The countershaft takes the drive from a cardan joint into a conveyor and passes it to a toothed belt. All distances run along the shaft from the joint's centre.

- Cardan fork: an 8.1 mm square hole from 8 to 16 mm, crossed at 12 mm by a 3 mm spring pin. The joint needs the space nearer than 8 mm.
- Bearings: two 6900, 10 mm bore, at 16 to 22 mm and 158 to 164 mm. The fork's end touches the first.
- Toothed pulley: 10 mm bore, from 22 to 45 mm, with an M4 set screw at 41 mm.
- The conveyor's front cheek is at 166 mm.

The shaft turns at 77 rpm. At its rated torque the drive can put 3 N m on it. It is assembled by sliding it endways through bearings and pulley. 800 a year.

Everything on this shaft fits a 10 mm bore, so it is a straight bar, 156 mm long, sawn and ground to 9.98 mm. It needs no shoulder: the pinned fork and the pulley's hub hold the first bearing between them, and that fixes the shaft endways. The shaft ends flush with the second bearing, 2 mm short of the cheek.

The first 8 mm are milled to an 8 mm square, whose corners stay round because the bar is smaller than the square's diagonal. The 3 mm pin keeps the fork on. It also takes the torque first, since it fills its hole while the square has 0.1 mm of play: 3000 / 8 = 375 N at each side of the square, where such a spring pin bears about 3 kN. Should the pin give, the square carries the torque.

The pin's hole is the weakest place. It leaves two webs of about 19 mm², with their middles 5.5 mm apart. At 3 N m each takes 3000 / 5.5 = 545 N, or 29 MPa in shear, which C45 bears easily.

A flat 10 mm long, 4.5 mm from the axis, takes the pulley's set screw. The screw's burr stays below the round surface, so the pulley still slides off.

CAD program (build123d, mm):

```python
"""Countershaft."""

from build123d import *

SLIP = 0.02
CONV_W = 156
CONV_T = 2
CONV_IN = CONV_W / 2 - CONV_T
AXLE_D = 10
END_FLAT = 4
FORK_D = 16
FORK_BLOCK = 8
FORK_PIN = 3
FORK_HUB = 16
CARDAN_BAR = 8
HUB_PIN_Z = 12
COUNTER_FLAT = (36, 46, 4.5)  # from, to, and height over the axis


def side(x):
    """Sketches in y and z, seen from the right."""
    return Plane.YZ.offset(x)


def level(z):
    return Plane.XY.offset(z)


def outline(plane, points):
    """A closed outline through (u, v), or (u, v, corner radius)."""
    with BuildSketch(plane) as sketch:
        Polygon(*[p[:2] for p in points], align=None)
        for p in points:
            if len(p) > 2:
                fillet(sketch.vertices().sort_by_distance((*p[:2], 0))[0], p[2])
    return sketch.sketch


def window(plane, u0, u1, v0, v1, r=0):
    return outline(plane, [(u, v, r) if r else (u, v) for u, v in ((u0, v0), (u1, v0), (u1, v1), (u0, v1))])


def circles(plane, spots, d):
    with BuildSketch(plane) as sketch:
        with Locations(*spots):
            Circle(d / 2)
    return sketch.sketch


def cut(sketch, depth):
    """Cuts into the face that the sketch lies on."""
    extrude(sketch, amount=-depth, mode=Mode.SUBTRACT)


def drill(plane, spots, d, depth):
    cut(circles(plane, spots, d), depth)


def turn(z, *steps, lead=0, mode=Mode.ADD):
    """Revolves (diameter, length) steps upward from z, with a lead-in chamfer at both ends."""
    points = [(0, z)]
    for d, length in steps:
        points += [(d / 2, z), (d / 2, z + length)][points[-1] == (d / 2, z):]
        z += length
    if lead:
        (r0, z0), (r1, z1) = points[1], points[-1]
        points = [points[0], (r0 - lead, z0), (r0, z0 + lead), *points[2:-1], (r1, z1 - lead), (r1 - lead, z1)]
    revolve(outline(Plane.XZ, [*points, (0, z)]), Axis.Z, mode=mode)


def flat(z0, z1, x=END_FLAT):
    cut(window(level(z1), x, x + 5, -8, 8), z1 - z0)


def hub_pin_hole():
    drill(side(FORK_D / 2), [(0, HUB_PIN_Z)], FORK_PIN, FORK_D)


with BuildPart() as part:
    turn(FORK_BLOCK, (AXLE_D - SLIP, FORK_HUB - FORK_BLOCK + 2 * CONV_IN - 4), lead=0.5)
    with BuildSketch(level(FORK_HUB)) as square:
        Circle(AXLE_D)
        Rectangle(CARDAN_BAR, CARDAN_BAR, mode=Mode.SUBTRACT)
    cut(square.sketch, FORK_HUB)
    hub_pin_hole()
    flat(*COUNTER_FLAT)

result = part.part
```
